One phase of a 200 V servo motor needs a conductor from its plug to two coil ends: 18.5 A lasting and 60 A for 3 s. It lies in an insulating ring, in a groove 1.1 mm wide on a 66 mm radius. Heights count from the ring's underside: groove floor 1.5 mm, ring top 4.5 mm, lid 9 mm. The coil ends, 1.3 mm wire, come up at 170° and 350° on a 67.05 mm radius and must be weldable with tongs above the ring. The plug takes a 4.8 x 0.8 mm tab that points radially outward at the top (90°), 5 mm to the left of the centre line, centred 5.25 mm high, with its tip 76.5 mm above the axis. The plug's receptacle locks into a hole in the tab. Another conductor on a 69.5 mm radius leaves 74° to 126° open. 6,000 motors a year use one each.

The tab's thickness sets the strip: 0.8 mm copper, blanked flat with its blade and tags in one stroke, then rolled into an open hoop that stands on edge. Nothing has to be joined except the two coil ends, and little copper is wasted compared with cutting a ring from sheet.

The hoop is 3 mm high and fills its groove to the ring's top. That gives 2.4 mm², or 7.7 A/mm² at 18.5 A. It starts near 96°, where a 1 mm inside bend turns it outward through the open sector, and ends at 354°, just past the second coil end. The blade steps up from the groove to the plug's height and has a lead-in at its tip. The plug locks into a 1.4 mm hole on the blade's centre line, 3.2 mm from the tip, punched with the blank; on a plain blade only friction would hold the plug. The 2.7 mm² left beside the hole is still more than the hoop has.

At 170° and 350° a tag 3 mm wide rises to 8.3 mm. It stands 3.8 mm above the ring, beside the wire, where tongs reach both, and stays 0.7 mm below the lid.

The part in build123d (millimetres):

```python
"""W bar."""

import math
from build123d import *

TEETH = 12
TOOTH_ANGLES = [360 / TEETH * (k + 0.5) for k in range(TEETH)]
RING_OUT = 75
RING_FLOOR = 1.5
BAR_T, BAR_H, BAR_BEND_R, BAR_FLAT, BAR_TAIL = 0.8, 3, 1, 1.2, 4  # the tail is in degrees
TAG_W, TAG_H, TAG_OFFSET = 3, 6.8, 5  # a tag for each coil end, so many degrees off its tooth
BAR_RS = {phase: 59 + 3.5 * k for k, phase in enumerate(("U", "V", "W", "Star"))}
BLADE_W, BLADE_ROOT, BLADE_FROM, BLADE_TO, BLADE_XS = 4.8, 2, 69.8, 76.5, {"U": 5, "V": 0, "W": -5}  # DIN 46244 tabs 4.8 x 0.8
BLADE_HOLE_D, BLADE_HOLE_IN = 1.4, 3.2  # the plug locks into this hole, so far in from the tip
PLUG_T = 7.2
PLUG_PLAY = 0.3
LID_FROM = RING_FLOOR + PLUG_T + PLUG_PLAY
BLADE_Z = (RING_FLOOR + LID_FROM) / 2
PAIRS = [("UVW"[k % 3], TOOTH_ANGLES[2 * k], TOOTH_ANGLES[2 * k + 1]) for k in range(TEETH // 2)]
COIL_ENDS = [(phase, second + TAG_OFFSET) for phase, _, second in PAIRS] + [("Star", first - TAG_OFFSET) for _, first, _ in PAIRS]
TAGS = {bar: sorted(90 + (a - 90) % 360 for name, a in COIL_ENDS if name == bar) for bar in BAR_RS}


def bar_arc(bar):
    """The angles between which a bar is rolled; a phase's bar starts where its bend brings the blade to its place."""
    if bar not in BLADE_XS:
        return TAGS[bar][0] - BAR_TAIL, TAGS[bar][-1] + BAR_TAIL
    bend = BAR_BEND_R + BAR_T / 2
    reach = BAR_RS[bar] + bend
    return math.degrees(math.atan2(BAR_FLAT, reach) + math.acos((BLADE_XS[bar] - bend) / math.hypot(reach, BAR_FLAT))), TAGS[bar][-1] + BAR_TAIL


def bar_plan(bar, width, spare=0):
    """A strip of that width along a bar, with spare degrees at its free ends."""
    r, (start, end) = BAR_RS[bar], bar_arc(bar)
    with BuildSketch() as plan:
        with BuildLine():
            ends = []
            for side in (-width / 2, width / 2):
                if bar in BLADE_XS:
                    arc = CenterArc((0, 0), r + side, end + spare, start - end - spare)
                    flat = PolarLine(arc @ 1, BAR_FLAT, start - 90)
                    bend = JernArc(flat @ 1, flat % 1, BAR_BEND_R + BAR_T / 2 - side, 180 - start)
                    ends.append((arc @ 0, Line(bend @ 1, (BLADE_XS[bar] - side, BLADE_FROM)) @ 1))
                else:
                    arc = CenterArc((0, 0), r + side, start - spare, end - start + 2 * spare)
                    ends.append((arc @ 0, arc @ 1))
            for inner, outer in zip(*ends):
                Line(inner, outer)
        make_face()
    return plan.sketch


def blade_outline():
    """A blade and its root, as (y, z), with a lead-in at the tip."""
    low, high, root = BLADE_Z - BLADE_W / 2, BLADE_Z + BLADE_W / 2, BLADE_FROM - BLADE_ROOT
    return [(root, RING_FLOOR), (BLADE_FROM, RING_FLOOR), (BLADE_FROM, low), (BLADE_TO - BAR_T, low), (BLADE_TO, low + BAR_T), (BLADE_TO, high - BAR_T), (BLADE_TO - BAR_T, high), (root, high)]


bar = "W"

with BuildPart() as strip:
    extrude(Plane.XY.offset(RING_FLOOR) * bar_plan(bar, BAR_T), amount=TAG_H, dir=(0, 0, 1))
    with BuildSketch(Plane.XY.offset(RING_FLOOR + BAR_H)):  # only the tags keep the full height
        Circle(RING_OUT)
        with Locations(*[Rot(0, 0, angle) * Pos(BAR_RS[bar], 0) for angle in TAGS[bar]]):
            Rectangle(2 * BAR_T, TAG_W, mode=Mode.SUBTRACT)
    extrude(amount=TAG_H, mode=Mode.SUBTRACT)
    if bar in BLADE_XS:
        with BuildSketch(Plane.YZ.offset(BLADE_XS[bar])):
            Polygon(*blade_outline(), align=None)
            with Locations((BLADE_TO - BLADE_HOLE_IN, BLADE_Z)):
                Circle(BLADE_HOLE_D / 2, mode=Mode.SUBTRACT)
        extrude(amount=BAR_T / 2, both=True)

result = strip.part
```
